Zero is the top of a stack of disc springs and shims (12.1 mm bore, 18 mm outside) in a 26 mm recess. This part must squeeze that stack with 1,800 N by screwing into a centrifuge spindle below it.

On the way down it slides and turns in a 12.2 mm bore that ends at -91.6, crosses a 17.5 mm chamber from there to -113.6, and passes a 12.5 mm hole. The spindle's top face is at -137.6, with an M12 hole 16 mm deep. When unscrewed, the part must rise clear of the spindle yet stay captive in the upper bore.

A hand knob sits on top: 10 mm hole, 14 mm deep, with a 3 mm pin hole 4.5 mm above its lower face. Hand torque is 5 N m, and the rotor may be lifted by the knob (120 N). Autoclaved at 121 °C. 500 a year.

A long, slim screw tightened on every run suits 17-4PH: strong, rust-free and hard enough for its thread. It is turned from bar, with a tailstock centre to steady the 12 mm shank, and passivated.

The shank is 151.5 mm long, so its M12 end enters the spindle 13.9 mm, 2 mm short of the hole's bottom. The thread is 18 mm long, with a 1.2 mm lead-in.

A 20 mm head, 3 mm thick, covers the 18 mm shim and clears the recess. Above it a 9.95 mm tang, 12 mm long, slips into the knob, with a 3 mm hole that meets the knob's.

A second 3 mm hole, at -109.1, takes a cross pin. It meets the end of the upper bore after 16 mm of lift, when the tip is 2 mm clear of the spindle. At that hole about 77 mm² is left, so 1,800 N gives only 23 MPa.

CAD program (FreeCAD, mm):

```python
"""Tie-down shaft."""

import FreeCAD as App
import Part
from FreeCAD import Vector

HEIGHT = 160
KNOB_H = 18
SPRING_SEAT_DEPTH = 9
STEM_L = 77
LID_T = 8
WASHER_T = 1
SHAFT_D, SHAFT_L, HEAD_D, HEAD_H = 12, 151.5, 20, 3
TIE_LEAD_IN = 1.2
TANG_D = 9.95
TANG_L = 12
PIN_D = 3
KNOB_PIN_Z = 4.5
TIE_LIFT = 16
SPRING_T = 1.5
SPRING_FREE_CONE = 0.55
SPRING_SQUEEZE = 0.25  # each; drawn tied down, at about 1800 N
SHIM_T = 1
KNOB_Z = HEIGHT + LID_T + WASHER_T
SHIM_Z = KNOB_Z + KNOB_H - SPRING_SEAT_DEPTH
SPRING_H = SPRING_T + SPRING_FREE_CONE - SPRING_SQUEEZE
HEAD_Z = SHIM_Z + 2 * (SHIM_T + SPRING_H)
CROSS_PIN_Z = KNOB_Z - STEM_L - TIE_LIFT - PIN_D / 2

profile = Part.makePolygon([
    Vector(0, 0, -SHAFT_L),
    Vector(SHAFT_D / 2 - TIE_LEAD_IN, 0, -SHAFT_L),
    Vector(SHAFT_D / 2, 0, -SHAFT_L + TIE_LEAD_IN),
    Vector(SHAFT_D / 2, 0, 0),
    Vector(HEAD_D / 2, 0, 0),
    Vector(HEAD_D / 2, 0, HEAD_H),
    Vector(TANG_D / 2, 0, HEAD_H),
    Vector(TANG_D / 2, 0, HEAD_H + TANG_L - 0.5),
    Vector(TANG_D / 2 - 0.5, 0, HEAD_H + TANG_L),
    Vector(0, 0, HEAD_H + TANG_L),
    Vector(0, 0, -SHAFT_L),
])
shaft = Part.Face(profile).revolve(Vector(0, 0, 0), Vector(0, 0, 1), 360)

for z in (HEAD_H + KNOB_PIN_Z, CROSS_PIN_Z - HEAD_Z):
    shaft = shaft.cut(Part.makeCylinder(PIN_D / 2, 2 * SHAFT_D, Vector(-SHAFT_D, 0, z), Vector(1, 0, 0)))

result = shaft
Part.show(result)
```
